- Closes the bottom, the lower front and the rear of the watertight body of a tracked cleaning robot. 300 a year.
- Datum: x to the right from the body's middle, y forward from midway between the track axles, z up from the ground.
- Two side walls stand 284 mm apart. Their edge, which this part follows, runs through (y, z) = (318, 96), (318, 76), (274, 32), (-322, 32), (-322, 193). The deck joins at both ends. All seams must be watertight.
- The tracks' front bow has a radius of 70.7 mm about (235, 70.7). It should meet a 60 mm step before the body does.
- Inside, a tray with 16 kg of batteries is welded to the floor, over 307 mm of length and 209 mm of width. Bumps reach 3 g.
- Four M4 posts stand at x ±102, y -274 and -170.
- The rear face takes a 20 mm button at x 0, z 173; a 12 mm cable gland at x -46, z 155; and a 46 × 20 mm display at x 87, z 168.
- Sun, rain and spray.

A watertight body wants few seams, so floor, sloping chin and rear wall are one sheet with three folds. Only its edges then need a tight weld.

I choose 5052-H32, 3 mm thick: it folds at a radius of one thickness, welds well and stands weather under powder coat. As a plain strip between the walls, the floor carries 16 kg at 3 g, or 470 N. Spread over the tray's width, that gives 470 × (284 / 4 - 209 / 8) = 21,100 N mm over a section of 307 × 3² / 6 = 460 mm³, or 46 MPa. Even beside a weld, the sheet yields only at 65 MPa.

Up to a height of 60 mm the chin keeps the body behind the tracks: there it lies at y 302, and the track's bow at 305.

The posts get 4 mm holes for flush studs, pressed in before welding, which leave no open screw hole in the floor. Button and gland holes are 0.3 mm over their threads. All openings are cut flat with the outline.

CAD program (FreeCAD, mm):

```python
"""Pan."""

import math

import FreeCAD as App
import Part
from FreeCAD import Vector

RIGHT = Vector(1, 0, 0)
AHEAD = Vector(0, 1, 0)
UP = Vector(0, 0, 1)
BOX_X, BOX_REAR, BOX_FRONT, BOX_BOTTOM, BOX_TOP = 146, -322, 318, 32, 196
CHIN, CHIN_SEAM = 44, 96  # the box is cut back under its nose, so that the tracks meet a step first
WALL, SHEET = 4, 3
INNER_X = BOX_X - WALL
BUTTON_AT, REAR_GLAND_AT = (0, BOX_REAR, 173), (-46, BOX_REAR, 155)
METER_AT, METER_CUT = (87, BOX_REAR, 168), (46, 20)
GLAND_D = 12
PANEL_D = 20
POSTS = [(i * 102, y) for i in (-1, 1) for y in (-274, -170)]


def outline(points):
    """A closed outline of (point, radius) pairs; a radius above zero rounds that corner."""
    starts, ends, arcs = [], [], []
    for i, (point, radius) in enumerate(points):
        if radius == 0:
            starts.append(point)
            ends.append(point)
            arcs.append(None)
            continue
        a = (points[i - 1][0] - point).normalize()
        b = (points[(i + 1) % len(points)][0] - point).normalize()
        half = a.getAngle(b) / 2
        reach = radius / math.tan(half)
        middle = point + (a + b).normalize() * (radius / math.sin(half) - radius)
        starts.append(point + a * reach)
        ends.append(point + b * reach)
        arcs.append(Part.Arc(starts[-1], middle, ends[-1]).toShape())
    edges = []
    for i, arc in enumerate(arcs):
        edges.append(Part.LineSegment(ends[i - 1], starts[i]).toShape())
        if arc:
            edges.append(arc)
    return Part.Face(Part.Wire(edges))


def bent(points, t):
    """The section of bent sheet: the metal lies to the right of the line, with an inside radius of one thickness."""
    points = [Vector(0, y, z) for y, z in points]
    ways = [(b - a).normalize() for a, b in zip(points, points[1:])]
    near, far = [], []
    for point, a, b in zip(points, ways[:1] + ways, ways + ways[-1:]):
        behind = point + (a + b).cross(RIGHT) * (t / (1 + a.dot(b)))
        turn = a.cross(b).x
        radii = (0, 0) if abs(turn) < 1e-9 else (t, 2 * t) if turn > 0 else (2 * t, t)
        near.append((point, radii[0]))
        far.append((behind, radii[1]))
    return outline(near + far[::-1])


def holes(shape, points, along, d, depth):
    for p in points:
        shape = shape.cut(Part.makeCylinder(d / 2, depth, Vector(*p), along))
    return shape


profile = [(BOX_FRONT, CHIN_SEAM), (BOX_FRONT, BOX_BOTTOM + CHIN), (BOX_FRONT - CHIN, BOX_BOTTOM), (BOX_REAR, BOX_BOTTOM), (BOX_REAR, BOX_TOP - SHEET)]
pan = bent(profile, SHEET).translated(RIGHT * -INNER_X).extrude(RIGHT * (2 * INNER_X))
pan = holes(pan, [(x, y, BOX_BOTTOM) for x, y in POSTS], UP, 4, SHEET)
pan = holes(pan, [BUTTON_AT], AHEAD, PANEL_D + 0.3, SHEET)
pan = holes(pan, [REAR_GLAND_AT], AHEAD, GLAND_D + 0.3, SHEET)
meter_corner = Vector(*METER_AT) - Vector(METER_CUT[0] / 2, SHEET, METER_CUT[1] / 2)
pan = pan.cut(Part.makeBox(METER_CUT[0], 2 * SHEET, METER_CUT[1], meter_corner))

result = pan
Part.show(result)
```
